When a rover's leg has sunk into sand, its narrow rib cuts through and gives no push. We want a blade on the rib's driving side.

Datum is the leg's tip, with distances running inward along the rib's outer face. The rib is 15 mm wide and 4.5 mm thick. Its face is straight for 44 mm and then curves gently. Along the axle there is room for 50 mm to each side of the rib's middle.

The blade may have to carry the wheel's full 20 N m alone, which is 100 N at 200 mm from the axle. When the rover reverses, the same force may pull it off the rib. It will strike stones. The rib must not be drilled, as it is already highly stressed. We fit ten a year.

With drilling ruled out, the blade is tied on. It is 3 mm polycarbonate, which stands knocks from stones, cut flat and bent hot.

It is 86 mm wide. About 42 mm of it lies flat on the straight part of the rib. Then a flap turns 55° away from the rib, round a 20 mm inner radius, and stops sand from running up the leg. The corners are rounded to 14 and 18 mm.

Three pairs of slots, at 10, 25 and 40 mm, take cable ties round the rib. The slots leave 16 mm between them, just over the rib's width. Pulled off with 100 N, each tie holds 33 N of its 80 N.

Pushed, the overhang beyond the slots' inner edges bends with 41 N × 17.5 mm. On the flat's section less three slots that is about 15 MPa.

The model, in CadQuery:

```python
"""Paddle."""

import math
import cadquery as cq


def sin(degrees):
    return math.sin(math.radians(degrees))


def cos(degrees):
    return math.cos(math.radians(degrees))


def toward(start, length, degrees):
    """The point that lies so far from start, in that direction."""
    return (start[0] + length * cos(degrees), start[1] + length * sin(degrees))


SIDES = (-1, 1)  # the rover's right and left
PADDLE_W, PADDLE_T, PADDLE_FLAT, PADDLE_FLAP, PADDLE_BEND, PADDLE_BEND_R = 86, 3, 54, 31, 55, 20
PADDLE_TIES = (10, 25, 40)
TIE_SLOT = (3.5, 3)
TIE_SPAN = 19


def make_paddle():
    """x runs from the leg's tip along the rib, z away from the rib."""
    end = toward((PADDLE_FLAT, 0), PADDLE_FLAP, PADDLE_BEND)
    outer_r = PADDLE_BEND_R + PADDLE_T
    center = (PADDLE_FLAT - outer_r * math.tan(math.radians(PADDLE_BEND / 2)), outer_r)
    middle, last = PADDLE_BEND / 2 - 90, PADDLE_BEND - 90  # directions from the bend's center
    paddle = (
        cq.Workplane("XZ")
        .moveTo(0, 0)
        .lineTo(center[0], 0)
        .threePointArc(toward(center, outer_r, middle), toward(center, outer_r, last))
        .lineTo(*end)
        .lineTo(*toward(end, PADDLE_T, PADDLE_BEND + 90))
        .lineTo(*toward(center, PADDLE_BEND_R, last))
        .threePointArc(toward(center, PADDLE_BEND_R, middle), (center[0], PADDLE_T))
        .lineTo(0, PADDLE_T)
        .close()
        .extrude(PADDLE_W / 2, both=True)
    )
    paddle = paddle.edges("|Z").fillet(14)
    paddle = (
        paddle.edges()
        .filter(lambda e: abs(e.Length() - PADDLE_T) < 0.01 and abs(e.Center().x - end[0]) < PADDLE_T)
        .fillet(18)
    )
    slots = (
        cq.Workplane("XY")
        .pushPoints([(x, side * TIE_SPAN / 2) for x in PADDLE_TIES for side in SIDES])
        .box(*TIE_SLOT, 3 * PADDLE_T)
    )
    return paddle.cut(slots)


result = make_paddle()
```
